A steel plate 1,600 mm wide, 1,590 mm high and 35 mm thick carries the drive wheel of a parking tower on one face. Give it an upright stiffener for the other face; two are fitted to each plate.

The wheel's axis is in the middle of the width, 840 mm above the plate's lower edge. The chain loads the wheel up or down with as much as 80 kN, 190 mm in front of the plate's middle, so the plate is bent with about 15 kN m. Its gears want it to stay flat.

A round cover, 700 mm across and 45 mm thick, sits on the axis, and nothing should stand out further than it does. The stiffeners go 400 mm either side of the axis, between a beam along the plate's top edge and another along its foot. Both beams are box tubes that stand 40 mm proud of the plate on this side; their long edges are rounded, to a radius of 16 mm on the upper beam and 20 mm on the lower. Level ribs will butt against them 400 mm above and below the axis. Outdoors, 120 a year.

The plate alone is strong enough: 15 kN m on 1,600 × 35 mm is 46 MPa. Stiffness is the aim, since a plate that bows tilts the gear teeth.

Two box tubes of 40 × 40 × 4 mm on the back add about 30% to its bending stiffness, and weigh 13 kg together. To gain as much from the plate alone, it would need more than 3 mm of extra thickness, or about 63 kg.

The tube stands 40 mm proud, 5 mm less than the cover, and its side clears the cover's rim by 30 mm. Its flat sides give the level ribs a square face to butt against.

It is S355 like a structural frame, sawn square to 1,582 mm. A 4 mm plate of the tube's outline is welded over each end, with the seams ground flush, and makes it 1,590 mm long to reach from beam to beam. It needs no holes.

Open ends couldn't be welded shut against the beams: the tube's outer wall lies over their rounded edges, and the gaps would open to 16 mm at the top and 20 mm at the foot. The end plates close the tube by themselves. Of their 40 mm depth, 24 mm lies on the flat of the upper beam and 20 mm on that of the lower, and there they are welded on.

CAD program (build123d, mm):

```python
"""Upright rib."""

import math
from collections import namedtuple
from build123d import *

X, Y, Z = Vector(1, 0, 0), Vector(0, 1, 0), Vector(0, 0, 1)
Stock = namedtuple("Stock", "kind w h wall", defaults=(0, 0))  # w is the diameter of round stock
Cut = namedtuple("Cut", "stock length start end slant", defaults=(0, 0, "mitre"))  # a sawn length and the angles of its ends: a mitre runs across w, a bevel across h


def sin(degrees):
    return math.sin(math.radians(degrees))


def cos(degrees):
    return math.cos(math.radians(degrees))


MAST_TUBE = Stock("box", 150, 150, 10)
RUNG_TUBE = Stock("box", 200, 150, 8)
MAST_FOOT = 1980
MOTOR_BEAM_Z = 3820
RUNG_HALF = RUNG_TUBE.w / 2
HOUSING_LOW, HOUSING_HIGH = MAST_FOOT + MAST_TUBE.w, MOTOR_BEAM_Z - RUNG_HALF
RIB_TUBE = Stock("box", 40, 40, 4)
RIB_CAP_T = 4  # closes each end, as the beams' rounded edges leave gaps there
UPRIGHT_RIB = Cut(RIB_TUBE, HOUSING_HIGH - HOUSING_LOW - 2 * RIB_CAP_T)


def profile(stock, plane=Plane.XY):
    """The section of a stock bar: w along x, h along y. Channels stand on their back, angles on their corner."""
    with BuildSketch(plane) as s:
        if stock.kind == "box":
            RectangleRounded(stock.w, stock.h, 2 * stock.wall)
            RectangleRounded(stock.w - 2 * stock.wall, stock.h - 2 * stock.wall, stock.wall, mode=Mode.SUBTRACT)
        elif stock.kind == "channel":
            Rectangle(stock.w, stock.h, align=(Align.CENTER, Align.MIN))
            with Locations((0, stock.wall)):
                Rectangle(stock.w - 2 * stock.wall, stock.h, align=(Align.CENTER, Align.MIN), mode=Mode.SUBTRACT)
        elif stock.kind == "angle":
            Rectangle(stock.w, stock.wall, align=Align.MIN)
            Rectangle(stock.wall, stock.h, align=Align.MIN)
        elif stock.kind == "rect":
            Rectangle(stock.w, stock.h)
        else:
            Circle(stock.w / 2)
            if stock.wall:
                Circle(stock.w / 2 - stock.wall, mode=Mode.SUBTRACT)
    return s.sketch


def saw(cut):
    """A length of stock along z, mitred about y or bevelled about x."""
    before, after = (cut.stock.w if angle else 0 for angle in (cut.start, cut.end))
    lean = X if cut.slant == "mitre" else Y
    extrude(profile(cut.stock, Plane.XY.offset(-before)), before + cut.length + after)
    if cut.start:
        split(bisect_by=Plane((0, 0, 0), z_dir=Z * cos(cut.start) - lean * sin(cut.start)), keep=Keep.TOP)
    if cut.end:
        split(bisect_by=Plane((0, 0, cut.length), z_dir=Z * cos(cut.end) - lean * sin(cut.end)), keep=Keep.BOTTOM)


with BuildPart() as p:
    saw(UPRIGHT_RIB)
    with BuildSketch(Plane.XY.offset(-RIB_CAP_T), Plane.XY.offset(UPRIGHT_RIB.length)):
        RectangleRounded(RIB_TUBE.w, RIB_TUBE.h, 2 * RIB_TUBE.wall)
    extrude(amount=RIB_CAP_T)

result = Pos(0, 0, RIB_CAP_T) * p.part  # the lower cap stands on z = 0
```
